- Covers a drone's packs and electronics against sun, dust and wind; pulled off by hand for service.
- Datum: the deck's top, midway between the rear pair of studs; x forward, in mm.
- Two posts, bonded under the roof, snap on studs at x = 0 and 243, y = ±24.
- To cover: the deck's nose, 306 wide at x = 284 and 104 at x = 382; packs at x = 254 to 356, y = ±70, 55 high with leads; a receiver 50 across and 72 high at x = 210.
- Tanks on both sides, 45.5 high, x = −27 to 249, y = 41 to 153. Their 42 mm caps at (4, ±117) must stay free.
- Arms, 30 × 38 mm, leave the centre line at x = 254, 55° from forward, with axes 26.5 below the deck.
- Air at 70 km/h: about 20 N of lift.
- 60 a year.

A large, thin, light shell at 60 a year suits sheet formed over one raised tool. I take ASA because it stands sunlight, with a 1.6 mm wall. The 20 N of lift is spread over nearly 0.1 m², so strength isn't the issue.

Forming sets the shape. The side walls have 4.5° of draft, and still about 3° where they run slantwise to and from the widest part, so that the shell comes off the tool, and the shoulders are rounded by 6 to 20 mm so that the sheet doesn't thin too much. A low ridge runs along the roof.

The shell is 470 mm long. Beside the filler caps it is only about 88 mm wide to each side, so they stay outside. Towards the nose it widens to about 327 mm and reaches down past the deck round the packs.

One trimming outline, cut from either side, makes the openings over the tanks and the notches for the arms. The inside corners are rounded by 8 mm or more.

The part in CadQuery (millimetres):

```python
"""Canopy. The brief's datum lies at (-114, 0, 434.5) here."""

import math
import cadquery as cq

DECK_Y = 153
CANOPY_T, CANOPY_Z, CANOPY_DRAFT, SKIRT_Z, BROW_Z = 1.6, 376, 4.5, 387, 487
CANOPY = [(-191, 52, 478, 6, 479, 0, 18), (-184, 68, 489, 7, 490, 0, 19), (-176, 78, 495.5, 8, 496.5, 0, 20), (-160, 85, 500, 11, 502, 0, 20), (-125, 88, 502, 15, 506, 0, 22), (-70, 88, 508, 18, 513, 0, 24),
          (0, 88, 514, 20, 519, 3, 36), (55, 92, 517, 20, 522, 5, 44), (95, 110, 515, 20, 523, 6, 46), (118, 135, 512, 17, 524, 7.5, 46), (138, 154, 509, 14, 525, 8, 46),
          (175, 155, 506, 14, 522, 5, 42), (200, 132, 501, 16, 515, 1.5, 34), (230, 103, 493, 18, 502, 0, 28), (255, 78, 477, 20, 484, 0, 22), (272, 61, 454, 20, 460, 0, 18), (288, 44, 414, 17, 418, 0, 14)]
CANOPY_ENDS = (-186, 284)  # the tail at the brow and the flat nose at the skirt
CANOPY_RIM = [(CANOPY[0][0] - 20, BROW_Z, 0), (139, BROW_Z, 30), (144, 432, 80), (156, SKIRT_Z, 14), (203, SKIRT_Z, 8), (203, 436, 15), (237, 436, 15), (237, SKIRT_Z, 8), (CANOPY[-1][0], SKIRT_Z, 0)]


def rounded(corners):
    """A face through corners (x, y, radius)."""
    points = [(x, y) for x, y, _ in corners]
    outline = cq.Sketch().polygon([*points, points[0]])
    for x, y, r in corners:
        if r:
            outline = outline.vertices(cq.selectors.NearestToPointSelector((x, y, 0))).fillet(r).reset()
    return outline


def between(rows, x):
    """The row at x, on curves that pass through the given rows and never overshoot them."""
    k = max(i for i in range(len(rows) - 1) if i == 0 or rows[i][0] <= x)
    rate = lambda i: [(v - u) / (rows[i + 1][0] - rows[i][0]) for u, v in zip(rows[i], rows[i + 1])]
    slope = lambda i: rate(min(i, len(rows) - 2)) if i in (0, len(rows) - 1) else [2 * p * q / (p + q) if p * q > 0 else 0 for p, q in zip(rate(i - 1), rate(i))]
    h = rows[k + 1][0] - rows[k][0]
    t = (x - rows[k][0]) / h
    return [(1 + 2 * t) * (1 - t) ** 2 * a + t * (1 - t) ** 2 * h * p + t * t * (3 - 2 * t) * b + t * t * (t - 1) * h * q for a, b, p, q in zip(rows[k], rows[k + 1], slope(k), slope(k + 1))]


def canopy_nodes(x):
    """Half a section, from the skirt to the crown: each node's place and direction."""
    _, w, edge, r, crown, ridge, foot = between(CANOPY, x)
    lean = math.tan(math.radians(CANOPY_DRAFT))
    roof = lambda y, lift=0: (cq.Vector(x, y, crown + lift - (crown - edge) * (y / w) ** 2), cq.Vector(0, -1, 2 * (crown - edge) * y / w ** 2).normalized())
    wall = lambda z: (cq.Vector(x, w + (edge - r - z) * lean, z), cq.Vector(0, -lean, 1).normalized())
    (a, u), (b, v) = wall(edge - r), roof(w - r)
    shoulder = ((a + b) * 0.5 + (u - v) * (0.14 * (b - a).Length), (u + v).normalized())
    return [wall(CANOPY_Z), (a, u), shoulder, (b, v), roof(foot), roof(0.65 * foot, 0.85 * ridge), roof(0, ridge)]


def canopy_section(x, inset):
    """The inner section keeps the wall's thickness from the outer sections on either side of it."""
    near = [(canopy_nodes(x + inset * math.sin(a)), inset * math.cos(a)) for a in map(math.radians, range(-80, 81, 8))]
    nodes = []
    for k, (p, way) in enumerate(canopy_nodes(x)):
        out = cq.Vector(0, way.z, -way.y)
        nodes.append((p + out * min((others[k][0] - p).dot(out) - depth for others, depth in near), way))
    nodes[0] = (nodes[0][0] + nodes[0][1] * ((CANOPY_Z - bool(inset) - nodes[0][0].z) / nodes[0][1].z), nodes[0][1])
    nodes += [(cq.Vector(x, -p.y, p.z), cq.Vector(0, way.y, -way.z)) for p, way in nodes[-2::-1]]
    spans = [cq.Edge.makeBezier([a, a + u * (0.34 * (b - a).Length), b - v * (0.34 * (b - a).Length), b]) for (a, u), (b, v) in zip(nodes, nodes[1:])]
    return cq.Wire.assembleEdges([*spans, cq.Edge.makeLine(nodes[-1][0], nodes[0][0])])


def canopy_body(inset=0.0, rows=65):
    first, last = CANOPY[0][0], CANOPY[-1][0]
    lean = math.tan(math.radians(CANOPY_DRAFT))
    sections = [canopy_section(first + (last - first) * (t - 0.12 * math.sin(2 * math.pi * t)), inset) for t in (k / (rows - 1) for k in range(rows))]
    nose = cq.Plane(origin=(CANOPY_ENDS[1] - inset, 0, SKIRT_Z), xDir=(0, 1, 0), normal=(1, 0, lean))
    beyond = cq.Workplane(nose).rect(400, 400).extrude(100)
    return cq.Workplane(obj=cq.Solid.makeLoft(sections)).cut(beyond)


def canopy_cutaway():
    """All that is trimmed off, seen from the side: the tank openings and the notches for the front arms."""
    return rounded(CANOPY_RIM + [(CANOPY_RIM[-1][0], CANOPY_Z - 10, 0), (CANOPY_RIM[0][0], CANOPY_Z - 10, 0)])


cutaway = cq.Workplane("XZ", origin=(0, 2 * DECK_Y, 0)).placeSketch(canopy_cutaway()).extrude(4 * DECK_Y)
result = canopy_body().cut(canopy_body(CANOPY_T)).cut(cutaway)
```
